The sideways control of a shooting rest sends its turn through a flexible wire shaft. This part joins the knob to that shaft and runs in a swivelling ball. Datum: the ball's face on the shaft side.

- Ball: 8 mm bore, 12 mm wide; its flat faces are 13.4 mm across.
- Beyond the ball come a 1 mm washer and then the knob, which has an 8 mm bore. The knob's set screw is 5.5 mm in from the washer.
- Flexible core: 5 mm steel wire, in a sleeve 12 mm across. It must be fixed permanently.
- Torque up to 0.5 N m in both directions; end play about 0.1 mm.
- Showers and dust. 1,000 a year.

Fixing the core decides the material. I squeeze a socket onto it, so the steel has to flow without splitting. That means S235 rather than a leaded free-cutting grade.

The socket is turned 8 mm round with a 5 mm bore, then swaged over 10 mm to a 7 mm square, which necks the wire and stops it turning. The bore is 14 mm deep, so the last 4 mm of wire lies unsqueezed in the collar, behind the neck, and helps to keep the wire from pulling out. It gives no support where the wire bends, at the socket's open end.

The collar is 11 mm across and 8 mm long, and bears on the ball's face. The shank is 7.97 mm, a running fit in the ball, and 34 mm long, so nearly 21 mm of it supports the knob. A flat 0.8 mm deep and 8 mm long lies under the set screw. It takes the torque, and a burr there cannot jam the knob's bore. Zinc plating handles the rain.

The part in FreeCAD (millimetres):

```python
"""Knob spindle."""

import FreeCAD as App
import Part
from FreeCAD import Vector

WASHER_T = 1
FERRULE_D = 11
SWAGE_AF = 7
SWAGE_L = 10
CORE_D, CORE_WAIST_D, CORE_IN = 5, 4.6, 14
BALL_W = 12
BALL_BORE = 8
SPINDLE_D, SPINDLE_L, SPINDLE_FLAT, SPINDLE_COLLAR_L = BALL_BORE - 0.03, 34, 0.8, 8
KNOB_NECK_L = 11


def make_turned(profile):
    """A solid of revolution from its outline, given from the lower end to the upper."""
    points = [Vector(r, 0, z) for r, z in profile]
    face = Part.Face(Part.makePolygon(points + points[:1]))
    return face.revolve(Vector(0, 0, 0), Vector(0, 0, 1), 360)


KNOB_AT = BALL_W + WASHER_T + 0.1  # from the spindle's collar
FLAT_AT, FLAT_L = -KNOB_AT - KNOB_NECK_L / 2, 8

shank, collar = SPINDLE_D / 2, FERRULE_D / 2
end = SPINDLE_COLLAR_L + SWAGE_L

spindle = make_turned([
    (0, -SPINDLE_L),
    (shank - 0.8, -SPINDLE_L),
    (shank, 0.8 - SPINDLE_L),
    (shank, 0),
    (collar, 0),
    (collar, SPINDLE_COLLAR_L - 1),
    (collar - 1, SPINDLE_COLLAR_L),
    (0, SPINDLE_COLLAR_L),
])

# The round socket is squeezed square on the core.
swage = Part.makeBox(
    SWAGE_AF, SWAGE_AF, SWAGE_L,
    Vector(-SWAGE_AF / 2, -SWAGE_AF / 2, SPINDLE_COLLAR_L),
)
upright = [e for e in swage.Edges if abs(e.tangentAt(e.FirstParameter).z) > 0.9]
swage = swage.makeFillet(1.4, upright)

# The bore ends in the drill's cone and is necked by the swage.
bore = make_turned([
    (0, end - CORE_IN - 0.3 * CORE_D),
    (CORE_D / 2, end - CORE_IN),
    (CORE_D / 2, end - SWAGE_L),
    (CORE_WAIST_D / 2, end + 0.5 - SWAGE_L),
    (CORE_WAIST_D / 2, end),
    (0, end),
])

# flat for the set screw
flat = Part.makeBox(
    SPINDLE_D, SPINDLE_D, FLAT_L,
    Vector(shank - SPINDLE_FLAT, -SPINDLE_D / 2, FLAT_AT - FLAT_L / 2),
)

result = spindle.fuse(swage).cut(bore).cut(flat).removeSplitter()
Part.show(result)
```
